On top of a milking robot's arm sits a block of air valves that needs a cover against hooves and water jets. Measure x along the arm from its column, y from its centre line and z from the arm's flat top, which is 100 mm wide and ends at x 645.

The valve block is 196 mm long, 60 wide and 48 high, centred at x 420. Tubes come up through the arm at x 270. Two brackets at x 160 and 560 have side faces at y ±44, each with an M5 thread at z 20. Two leads and two tubes leave on the +y side at x 615, z 36, through a rubber grommet that needs a 25 mm hole. The column's flange reaches x 75. A folded-back side arm lies from y 75 outward. The cover has to come off for valve service. 300 a year.

A shallow pan turned upside down covers the valves and the tubes beside them in one piece. It is 535 x 92 x 62 mm, of 2 mm 304 sheet, laser-cut with four flanges folded on the brake and welded at the corners.

The width follows from the brackets: 88 mm inside, so the long flanges lie on their faces and four M5 screws from the sides hold it. No screw goes through the top, where water would stand. Inside, 60 mm of height leaves 12 mm over the valve block. The length runs from x 110, clear of the column's flange, to the arm's end, so the grommet's 25 mm hole at x 615 falls within it. The leads and tubes stay threaded through that hole when the cover comes off. They must be left 100 mm of slack, so that it can be lifted 50 mm and drawn 80 mm aside, away from the side arm and clear of the valves.

The corners are relieved by 4.5 mm for folding. Flanges that ended there would leave a slit 3.5 mm wide down each corner: the cover would turn away knocks, but a jet aimed at a corner would get in. So the flanges run on by 2.3 mm at each end beyond the bends, which narrows the slits to 0.3 mm, and both the slits and the reliefs left at the top are TIG-welded shut. Even then it doesn't seal.

The part in FreeCAD (millimetres):

```python
"""Valve cover. Lies on its top.

The origin is the middle of the top's outer face, at x 377.5 and z 62 in the brief. Here x runs back toward the column and y away from the grommet's side; the constants count x along the arm as negative.
"""

import FreeCAD as App
import Part
from FreeCAD import Vector

YP = Vector(0, 1, 0)
UP = Vector(0, 0, 1)
SKIN = 2
BEND_R = {1.5: 2, 2: 2, 3: 4, 4: 5, 5: 6.5, 8: 12}  # inside radius on the brake, by thickness
CLEAR = {3: 3.4, 4: 4.5, 5: 5.5, 6: 6.6, 8: 9, 10: 11, 12: 13.5}  # clearance holes
GROMMETS = {"Tube grommet": (12, 8, 3, 17), "Lead grommet": (25, 19, 2, 31), "Hose grommet": (40, 32, 3, 48), "Duct grommet": (70, 60, 2, 78), "Floor grommet": (70, 60, 4, 78)}  # hole, bore, panel, flange
LEAD_HOLE = GROMMETS["Lead grommet"][0]
BEAM_X = (-645, 140)
COVER_X, COVER_W, COVER_H, COVER_SCREW_X, COVER_SCREW_UP, COVER_LEAD = (BEAM_X[0], -110), 92, 62, (-560, -160), 20, (-615, 36)
COVER_RUN = 2.3  # how far the flanges run on at each end beyond the bends


def bore(points, way, d, depth):
    """Cylinders to cut away, from these points along way."""
    return [Part.makeCylinder(d / 2, depth, p, way) for p in points]


def rounded(length, width, bottom, top, r):
    """A block along x, centred in x and y, whose two long lower edges have this radius."""
    block = Part.makeBox(length, width, top - bottom, Vector(-length / 2, -width / 2, bottom))
    edges = [e for e in block.Edges
             if abs(e.CenterOfMass.z - bottom) < 0.01 and abs(e.CenterOfMass.y) > width / 2 - 0.01]
    return block.makeFillet(r, edges)


def folded(length, width, depth, t):
    """A sheet folded up along both long sides, its face on z = 0."""
    outside = rounded(length, width, 0, depth, BEND_R[t] + t)
    inside = rounded(length, width - 2 * t, t, depth, BEND_R[t])
    return outside.cut(inside)


def pan(w, h, depth, t):
    """A sheet w by h, its face on z = 0, with four flanges folded up to depth and relieved corners."""
    corner = BEND_R[t] + t + 0.5
    along = folded(w - 2 * corner, h, depth, t)
    across = folded(h - 2 * corner, w, depth, t).rotated(Vector(0, 0, 0), UP, 90)
    return along.fuse(across).removeSplitter()


def run_on(w, h, depth, t, more):
    """Lengthens a pan's flanges by more at each end, clear of the bends."""
    corner = BEND_R[t] + t + 0.5
    strips = []
    for x, y, long, wide in ((0, (h - t) / 2, w - 2 * (corner - more), t), ((w - t) / 2, 0, t, h - 2 * (corner - more))):
        for side in (-1, 1):
            strips.append(Part.makeBox(long, wide, depth - corner, Vector(side * x - long / 2, side * y - wide / 2, corner)))
    return strips


def both_sides(points, half, d, wall):
    """Holes at these (x, z) through two walls whose outer faces lie at y = +-half."""
    holes = []
    for side in (-1, 1):
        holes += bore([Vector(x, side * half, z) for x, z in points], Vector(0, -side, 0), d, wall)
    return holes


middle = sum(COVER_X) / 2
part = pan(COVER_X[1] - COVER_X[0], COVER_W, COVER_H, SKIN)
part = part.multiFuse(run_on(COVER_X[1] - COVER_X[0], COVER_W, COVER_H, SKIN, COVER_RUN)).removeSplitter()  # the welds that close slits and reliefs are left off
holes = both_sides([(x - middle, COVER_H - COVER_SCREW_UP) for x in COVER_SCREW_X], COVER_W / 2, CLEAR[5], SKIN)
holes += bore([Vector(COVER_LEAD[0] - middle, -COVER_W / 2, COVER_H - COVER_LEAD[1])], YP, LEAD_HOLE, SKIN)  # leads and tubes of the side arm

result = part.cut(holes)
Part.show(result)
```
